Where one section of a crane's telescopic boom slides in another, pairs of these pads carry it, one on each sloping flank of the folded ridge. The gap between the two flanks is 5.5 mm. Across the flank there is room from 52 to 169 mm from the crest, and a welded frame, 6 mm wide at its sides and 15 mm at its ends and made to the pad's outline, must fit in that room too and hold it against drag. The sections move 1550 mm at 47 mm/s under load. At the rated lift, with the boom right out, one pad carries 180 kN, square to its face. It is greased by brush and gets road dirt. Sixteen a year are wanted, and a worn one should be easy to replace.

This pad slides while it carries, so I keep the pressure low. The room across the flank, less 6 mm of frame on each side, is 105 mm, of which I use 101. With 150 mm along the boom, 180 kN comes to 180,000/(150 × 101) = 12 MPa. That is well under acetal's yield; its wear at 47 mm/s is to be tested.

It is 5 mm thick and leaves 0.5 mm of play in the gap. There is no hole: a peg would have to take the drag on a small edge, and would meet the other section as the pad wears. The frame's end bars take the drag across the pad's full width instead, and the pad simply lies inside.

That leaves a flat rectangle with 5 mm corners to match the frame's. The laser cuts it from sheet, and a spare can be made from a drawing of one line.

The part in CadQuery (millimetres):

```python
"""Boom pad 2."""

import math
import cadquery as cq

PAD_T = 5
PAD_PLAY = 0.5
POCKET_SIDE = 6
HEX_HALF = 166
HEX_APEX = 262
HEX_ROOF = 35
HEX_RIDGES, HEX_WEBS = (10, 10, 8, 8, 6, 5, 4), (10, 8, 6, 5, 5, 4, 4)
PAD_L = 150
PAD_FROM = 61


def tan(degrees):
    return math.tan(math.radians(degrees))


def cos(degrees):
    return math.cos(math.radians(degrees))


def pocket_pad(length, width, t):
    return cq.Workplane("XY").box(length, width, t, centered=(True, True, False)).edges("|Z").fillet(5)


def hexagon(k, grow=0, inside=False):
    """Half width, shoulder height and apex height of the outside or the inside of boom section k."""
    gaps, walls = k * (PAD_T + PAD_PLAY) - grow, k + inside
    half, apex = HEX_HALF - gaps - sum(HEX_WEBS[:walls]), HEX_APEX - (gaps + sum(HEX_RIDGES[:walls])) / cos(HEX_ROOF)
    return half, apex - half * tan(HEX_ROOF), apex


def boom_pad_width(k):
    """Of the pads that carry extension k: down the flank to their pocket's bar at the ridge's edge."""
    return int(hexagon(k, inside=True)[0] / cos(HEX_ROOF) + (HEX_RIDGES[k] + PAD_T) * tan(HEX_ROOF)) - PAD_FROM - POCKET_SIDE - 1


k = 2

result = pocket_pad(PAD_L, boom_pad_width(k), PAD_T)
```
